It carries four signal contacts inside a block on top of a contactor, follows the contactor's carrier, and shows its position. Heights are from the contactor's head, in mm.

- Carrier: T-head, neck 5.4 wide, head 9.4 wide and 6 deep, from height 1.7 to 3.5. It travels 4.5 down. The block is lowered 6 in front of it, then slid on.
- Bridges: 4.6 x 0.8, hole 1.85, at 10 pitch, tips 0.6 high. The outer two close downwards on faces at 18.6; the inner two rest upwards on faces at 15.8. Gaps 3, overtravel 1.5.
- Springs: 3 outside, 0.22 wire, five active coils, 4.4 long as fitted.
- Guides: a sleeve 18.3 x 6.4 from height 24.7 to 30.2, with a horn beside each end of the bar up to 32.9; the block's flat side walls, 38.6 apart; and slots 2.3 wide in the three dividers between the bridges.
- Below: the block's floor at height 5.5, with an opening 18.4 x 7.1 in its middle, and under that the contactor's head, open 6.5 from front to back.
- It can be pressed by hand for testing.
- Humid air up to 40 °C. 100,000 a year.

A thin web, 38.1 mm wide and 2 mm thick, joins four frames. Its ends run on the block's side walls, and the dividers' slots hold it front and back. PBT-GF30 V0 hardly swells in humid air, so the fit lasts.

In each frame a post of 1.6 mm passes through the bridge into its spring, and a short peg fills the spring's other end. The post is long enough that the spring goes solid before the bridge can leave it. The inner frames are turned over and 1.5 mm taller, which gives those contacts their overtravel at rest.

The claw round the T-head is open front to back, so that it slides on. It is only 2.2 mm deep each way: with the block 6 mm forward it clears the 3 mm half-depth of the T by 0.8 mm.

The bar on top, 17.6 × 6 mm, ends at height 32. Fully down it still has 2.8 mm inside the sleeve, so it can't catch on the way back.

CAD program (CadQuery, mm):

```python
"""Block slider."""

import cadquery as cq

DRAFT, WALL = 0.5, 2
PLAY = 0.25
MOUTH_PLAY = 0.35
SEAT = 0.05
LANES = (-15, -5, 5, 15)
NO_LANES = LANES[::3]
NC_LANES = LANES[1:3]
MIDDLE = (0,)
HEAD_Z = 75.5
STRIP_T = 1.6
TONGUE_W = 4.6
STROKE, GAP = 4.5, 3
WIPE = STROKE - GAP
FRAME_W, FRAME_D, FRAME_T, PLATE_D, POST = 7, 3, 1, 1, 1.6
AUX_TIP_H = 0.6
AUX_BRIDGE_T = 0.8
TEE_NECK = 5.4
TEE_W = 9.4
TEE_Z = (77.2, 79)
CLAW_W = 13
CLAW_D = 2.2
LEAD_IN = 0.6
AUX_SPRING = (0.22, 3, 5, 7.8, 4.4)
BLOCK_Z = HEAD_Z
BLOCK_TOP_Z = 105.7
AUX_STRIP_Z = 93.5
FLOOR_Z = 81
LID_T = 1.4
BUTTON_W = 17.6
BUTTON_Z = 107.5
HORN_H = 2.7
LID_Z = BLOCK_TOP_Z - LID_T
SLEEVE_H = LID_T + HORN_H
SLIDER_W = 38.1
NO_BRIDGE_Z = AUX_STRIP_Z + 2 * AUX_TIP_H + GAP
NC_BRIDGE_Z = AUX_STRIP_Z - STRIP_T - 2 * AUX_TIP_H


def pair(x):
    return -x, x


def along_y(xs, width, heights, depth, angle=DRAFT, zero=0):
    """A drafted pad at each x, extruded from the middle plane to the depth."""
    return (
        cq.Workplane("XZ", origin=(0, 0, -zero))
        .pushPoints([(x, sum(heights) / 2) for x in xs])
        .rect(width, heights[1] - heights[0])
        .extrude(depth, taper=angle)
    )


def bridge_windows(body, lanes, sill, lintel):
    """A frame in each lane."""
    low, high = sorted((sill, lintel))
    return (
        body
        .union(along_y(lanes, FRAME_W, (low - FRAME_T, high + FRAME_T), FRAME_D))
        .cut(along_y(lanes, TONGUE_W + PLAY, (low, high), FRAME_D, 0))
    )


def spring_posts(body, lanes, sill, lintel, bridge_t, spring):
    """A post stands through the bridge into its spring, which goes solid before the bridge can leave it;
    a peg fills the spring's other end. Between the two the shut spring just passes."""
    wire, outer, coils = spring[:3]
    (low, high), peg = sorted((sill, lintel)), bridge_t - MOUTH_PLAY
    post = high - low - peg - (coils + 3) * wire - 3 * SEAT  # the spring's closed ends are not ground
    for root, d, length in (sill, POST, post), (lintel, outer - 2 * wire - PLAY, peg):
        body = body.union(
            cq.Workplane("XY", origin=(0, 0, min(root, high - length)))
            .pushPoints([(x, 0) for x in lanes])
            .circle(d / 2)
            .extrude(length)
        )
    return body


no_sill, nc_seat = NO_BRIDGE_Z - BLOCK_Z, NC_BRIDGE_Z - BLOCK_Z
room = AUX_BRIDGE_T + AUX_SPRING[4]

# the bar that shows the position, and tests the contactor when pressed; it never leaves the top plate's sleeve
slider = (
    along_y(MIDDLE, BUTTON_W, (LID_Z - FRAME_T, BUTTON_Z), FRAME_D, zero=BLOCK_Z)
    .faces("<Y").edges(">Z").fillet(LEAD_IN)
)
pocket = (
    cq.Workplane("ZX", origin=(0, -FRAME_D, -BLOCK_Z))
    .center((LID_Z + BLOCK_TOP_Z) / 2, 0)
    .rect(BLOCK_TOP_Z - LID_Z, BUTTON_W - 2 * WALL)
    .extrude(FRAME_D - PLATE_D, taper=DRAFT)
)
slider = slider.cut(pocket)

# the web, whose ends run on the chamber's walls
slider = (
    slider
    .union(along_y(MIDDLE, SLIDER_W, (FLOOR_Z + STROKE + 1, LID_Z - SLEEVE_H - 2 * PLAY), PLATE_D, zero=BLOCK_Z))
    .union(along_y(MIDDLE, BUTTON_W, (NO_BRIDGE_Z, LID_Z), PLATE_D, zero=BLOCK_Z))
    .union(along_y(MIDDLE, CLAW_W, (TEE_Z[1], NC_BRIDGE_Z), PLATE_D, zero=BLOCK_Z))
)
slider = bridge_windows(slider, NO_LANES, no_sill, no_sill + room)
slider = bridge_windows(slider, NC_LANES, nc_seat + WIPE, nc_seat - room)

# claw round the carrier's T-head; it follows that into the contactor's head with 1 mm to spare at front and back
jaw = (CLAW_W - TEE_NECK) / 2 - MOUTH_PLAY
slider = (
    slider
    .union(along_y(pair((CLAW_W - jaw) / 2), jaw, (BLOCK_Z + PLAY, FLOOR_Z - 2 * PLAY), CLAW_D, zero=BLOCK_Z))
    .cut(along_y(MIDDLE, TEE_W + 2 * MOUTH_PLAY, (TEE_Z[0] - PLAY, TEE_Z[1]), FRAME_D, 0, BLOCK_Z))
    .mirror("XZ", union=True)
)

slider = spring_posts(slider, NO_LANES, no_sill, no_sill + room, AUX_BRIDGE_T, AUX_SPRING)
slider = spring_posts(slider, NC_LANES, nc_seat + WIPE, nc_seat - room, AUX_BRIDGE_T, AUX_SPRING)

result = slider
```
